Four round buttons on the face of a toy remote each work a switch on the board below. All four are the same; design one. The case's face is z = 0, z outward, mm.

- Case: a round guide of 7.7 bore, flared to 8.3 at its inner end, which is at z = -3.6. Outside it is 9.9 across.
- Switch: a plunger 3.5 across with its top at z = -1.0. It moves 0.25 under 1.6 N and returns by itself.
- The next button is 11.4 away.
- No mix of tolerances may hold the switch down.
- A child must not be able to pull the button out.
- The finger should find it without looking.
- 400,000 a year, in a bright colour that doesn't wear off.

The switch returns the button, so the button needs no spring and is one ABS moulding, coloured right through.

It is 7.1 mm across at the top and slightly wider below for draft, with about 0.27 mm a side in the guide. It stands 1.4 mm above the face, with its edge rounded by 1 mm, so a finger can feel it.

A 4 mm bore from below goes over the plunger and ends at z = -1.0, where the button rests on it. That leaves 2.4 mm of plastic under the finger. The mouth of the bore is flared to find the plunger when the board goes in.

A flange 9.5 mm across and 1 mm thick keeps the button in. Its top is at z = -4, 0.4 mm short of the guide, so the case can't press the button onto its switch. The mould parts at this flange, out of sight.

CAD program (build123d, mm):

```python
"""Button."""

import math
from build123d import *

DRAFT = 1
ON_BASE = (Align.CENTER, Align.CENTER, Align.MIN)
PIVOT_Z = -6
BUTTON_D = 7.2
BUTTON_HOLE_D = 7.7
BUTTON_TOP = 1.4
BUTTON_STOP = -4
TACT_TOP = 12
PLUNGER_D = 3.5
RC_TOP = PIVOT_Z - 7


def turned(points, arc=360):
    """A solid of revolution about z from a polygon of (radius, z); a part of a turn lies evenly about +x."""
    with BuildPart() as body:
        with BuildSketch(Plane.XZ.rotated((0, 0, -arc / 2 if arc < 360 else 0))):
            Polygon(*points, align=None)
        revolve(axis=Axis.Z, revolution_arc=arc)
    return body.part


def post(d, z0, z1):
    """A round boss or core pin, d across at z1 and wider by the draft toward z0."""
    return turned([(0, z0), (d / 2 + abs(z1 - z0) * math.tan(math.radians(DRAFT)), z0), (d / 2, z1), (0, z1)])


with BuildPart() as button:
    add(post(BUTTON_D - 0.1, BUTTON_STOP, BUTTON_TOP))
    fillet(button.edges().group_by(Axis.Z)[-1], 1)
    with Locations((0, 0, BUTTON_STOP - 1)):
        Cylinder(BUTTON_HOLE_D / 2 + 0.9, 1, align=ON_BASE)
    seat, stem = RC_TOP + TACT_TOP, PLUNGER_D / 2
    add(turned([(0, BUTTON_STOP - 1), (stem + 0.8, BUTTON_STOP - 1), (stem + 0.35, BUTTON_STOP - 0.5), (stem + 0.25, seat), (0, seat)]), mode=Mode.SUBTRACT)

result = button.part
```
